This upright joins a hand-mounted camera on a robot, about 0.5 kg, to the steel shank that carries it, and the camera must neither turn on it nor slide off; 3,000 are made a year for indoor use. It stands on a 48 mm wide foot at z = 0, through which an M6 screw reaches 9.5 mm up its axis, beside a 3 mm dowel that stands 4 mm proud, 11 mm off the axis on +x. The shank is 11.96 mm across, comes in level from +y at z = 24 and ends 8 mm past the upright's axis; it has a notch in its top, 6 mm wide, centred on that axis, with its floor 5 mm above the shank's centre. A tool can reach it from above.

One screw in the notch can hold the shank against both turning and sliding, so the post is a plain round with crossing holes: 6061 bar, 35 mm across and 43 mm high, turned and then drilled.

The shank's hole is 12 mm across and 26.5 mm deep, 1 mm more than the shank needs. An M8 thread comes down from the top and opens into it, for a screw with a dog point that bears on the notch. It is reached with the camera in place.

Below, an M6 thread 11 mm deep takes the foot's screw. Its drill ends 4 mm short of the shank's hole, so the two don't meet. A 3.05 mm hole slips over the dowel and fixes the camera's direction. A 2.5 mm hole in the side takes a pin spanner, to hold the post while the screws are tightened. The post is anodised.

CAD program (build123d, mm):

```python
"""Camera post. The foot's top, on which it stands, lies at z = -7 here, and the shank's axis at z = 17."""

from build123d import *

PITCH = {2: 0.4, 2.5: 0.45, 3: 0.5, 4: 0.7, 5: 0.8, 6: 1, 8: 1.25}
SMALL_DOWEL = (3, 8)
POST_DOWEL = 11
SWIVEL_Z = 17
SWIVEL_SHANK = 12
POST_D, POST_Z, POST_TOP = 35, -7, 36
DOWN = (Align.CENTER, Align.CENTER, Align.MAX)


def outline(*corners):
    """A closed sketch through corners (x, y), (x, y, "C", chamfer) or (x, y, "R", radius)."""
    with BuildSketch(mode=Mode.PRIVATE) as sketch:
        with BuildLine():
            Polyline(*[c[:2] for c in corners], close=True)
        make_face()
        for x, y, kind, size in (c for c in corners if len(c) == 4):
            (chamfer if kind == "C" else fillet)(sketch.vertices().sort_by_distance((x, y, 0))[0], size)
    return sketch.sketch


def turned(section, mode=Mode.ADD):
    """Revolves a section (radius, z) about z."""
    return revolve(Plane.XZ * section, Axis.Z, mode=mode)


def drill(plane, spots, d, depth):
    """Holes from the plane, against its normal."""
    with Locations(*[plane.location * Pos(*spot) for spot in spots]):
        Cylinder(d / 2, depth, align=DOWN, mode=Mode.SUBTRACT)


def tap(plane, spots, m, depth):
    """Blind threads, with the tap drill's run-out of three pitches."""
    drill(plane, spots, m, depth)
    drill(plane, spots, m - PITCH[m], depth + 3 * PITCH[m])


def above(z):
    return Plane.XY.offset(z)


def below(z):
    """The underside at z; patterns on it are symmetric about x."""
    return Plane((0, 0, z), (1, 0, 0), (0, 0, -1))


def dowel_hole(plane, spot, play=0.0):
    """For one half of a small dowel, which is pressed into the piece without play."""
    d, length = SMALL_DOWEL
    drill(plane, [spot], d + play, length / 2 + bool(play))


def side_plane(y):
    """The plane at y, facing -y: its x is x, its y is z."""
    return Plane.XZ.offset(-y)


SWIVEL_PAST = 8


def post_section():
    return outline((0, POST_Z), (POST_D / 2, POST_Z, "C", 0.5), (POST_D / 2, POST_TOP, "C", 1), (0, POST_TOP))


POST_PIN_HOLE = (2.5, 6, POST_TOP - 9)  # for a pin spanner: diameter, depth, z
POST_CROSS, POST_CROSS_DEEP, POST_THREAD = Plane((0, POST_D / 2, SWIVEL_Z), z_dir=(0, 1, 0)), POST_D / 2 + SWIVEL_PAST + 1, POST_TOP - SWIVEL_Z - 3

with BuildPart() as post:
    turned(post_section())
    drill(POST_CROSS, [(0, 0)], SWIVEL_SHANK, POST_CROSS_DEEP)
    drill(above(POST_TOP), [(0, 0)], 8, POST_THREAD)
    drill(side_plane(-POST_D / 2), [(0, POST_PIN_HOLE[2])], *POST_PIN_HOLE[:2])
    tap(below(POST_Z), [(0, 0)], 6, 11)
    dowel_hole(below(POST_Z), (POST_DOWEL, 0), 0.05)

result = post.part
```
